A quadcopter's wiring bay needs a lid that also ties its four arms together and carries the autopilot. Measure from the lid's centre, x toward the tail, in mm.

1. Four arm root blocks, 30 wide and 20 long, lie under it, centred 89 out on each diagonal. Their M3 threads are at 12 along by 22 across the arm. Thrust pushes each block inward with up to 150 N.
2. On each diagonal a 33 diameter locking collar starts at 101 and stands higher than the lid's underside.
3. Standoffs for an upper deck take M3 screws at (±52, ±52).
4. The autopilot, 102 x 52, is taped on with its middle at x = 2. Its rear plugs end at x = 59. Ten thin leads go from there into the bay, with plugs up to 9.4 x 4.
5. Customers fix small accessories with M2.5 screws.

Yearly need: 500, for dry outdoor use.

The lid works as a flat web between the arms, so I rout it from 2 mm phenolic laminate. Each arm's 150 N goes through four M3 screws at about 6 MPa of bearing pressure.

A 160 mm square covers all four root blocks, but its corners would run into the locking collars. With 20 mm cut off, the plate ends 99 mm out on the diagonal, 2 mm short of the collar.

The leads drop through a slot 30 mm wide and 10 mm long in x, centred at x = 67.5. It begins 3.5 mm behind the plugs, lets a 9.4 mm plug through, and leaves 7.5 mm of plate behind it. A matching slot at the nose keeps the plate symmetrical.

Rows of 2.7 mm holes take the accessories. The autopilot needs no holes, since it is taped. Each root has a 7 x 10 mm window, and eight further 3.2 mm holes lie toward the sides.

CAD program (CadQuery, mm):

```python
"""Top plate."""

from math import cos, radians, sin
import cadquery as cq

M3_CLEAR = 3.2
M25_CLEAR = 2.7
PLATE_T = 2
CENTRE, CENTRE_CORNER = 160, 20
POST_AT = 52
TOP_SLOT, TOP_SLOT_AT = (30, 10), 67.5
TOP_SMALL_HOLES = [(29, 22.5), (50, 22.5), (29, 43), (43, 29), (50, 37), (60, 37), (0, 53), (20, 53), (0, 73), (20, 73)]
ROOT_WINDOW = (7, 10)
ARM_ANGLES = [135, 315, 225, 45]  # motors 1 to 4
ROOT_AT, ROOT_BLOCK = 79, 20
ROOT_SCREWS = (12, 22)  # pitch along and across the arm
LEG_Y = 61.5
LEG_SCREWS = 27


def quad(*points):
    """Each point with its mirror images about both axes."""
    return sorted({(sx * x + 0.0, sy * y + 0.0) for x, y in points for sx in (1, -1) for sy in (1, -1)})


def grid(pitch):
    return quad((pitch[0] / 2, pitch[1] / 2))


def on_arm(angle, along, across):
    return along * cos(radians(angle)) - across * sin(radians(angle)), along * sin(radians(angle)) + across * cos(radians(angle))


ROOT_MID = ROOT_AT + ROOT_BLOCK / 2
ROOT_HOLES = [on_arm(a, ROOT_MID + u, v) for a in ARM_ANGLES for u, v in grid(ROOT_SCREWS)]
POSTS = quad((POST_AT, POST_AT))
LEG_HOLES = quad((LEG_SCREWS / 2, LEG_Y - LEG_SCREWS / 2), (LEG_SCREWS / 2, LEG_Y + LEG_SCREWS / 2))


def centre_blank():
    """The plate's outline, with the roots' holes and windows, and the standoffs' holes."""
    window = cq.Workplane("XY").rect(*ROOT_WINDOW).extrude(PLATE_T).edges("|Z").fillet(1.2).val()
    windows = cq.Workplane("XY").polarArray(ROOT_MID, 45, 360, 4).eachpoint(lambda loc: window.moved(loc))
    return (
        cq.Workplane("XY")
        .rect(CENTRE, CENTRE)
        .extrude(PLATE_T)
        .edges("|Z")
        .chamfer(CENTRE_CORNER)
        .edges("|Z")
        .fillet(3)
        .pushPoints(ROOT_HOLES + POSTS)
        .circle(M3_CLEAR / 2)
        .cutThruAll()
        .cut(windows)
    )


result = (
    centre_blank()
    .pushPoints(quad((TOP_SLOT_AT, 0)))
    .slot2D(*TOP_SLOT, 90)
    .cutThruAll()
    .pushPoints(quad(*TOP_SMALL_HOLES))
    .circle(M25_CLEAR / 2)
    .cutThruAll()
    .pushPoints(LEG_HOLES)
    .circle(M3_CLEAR / 2)
    .cutThruAll()
)
```
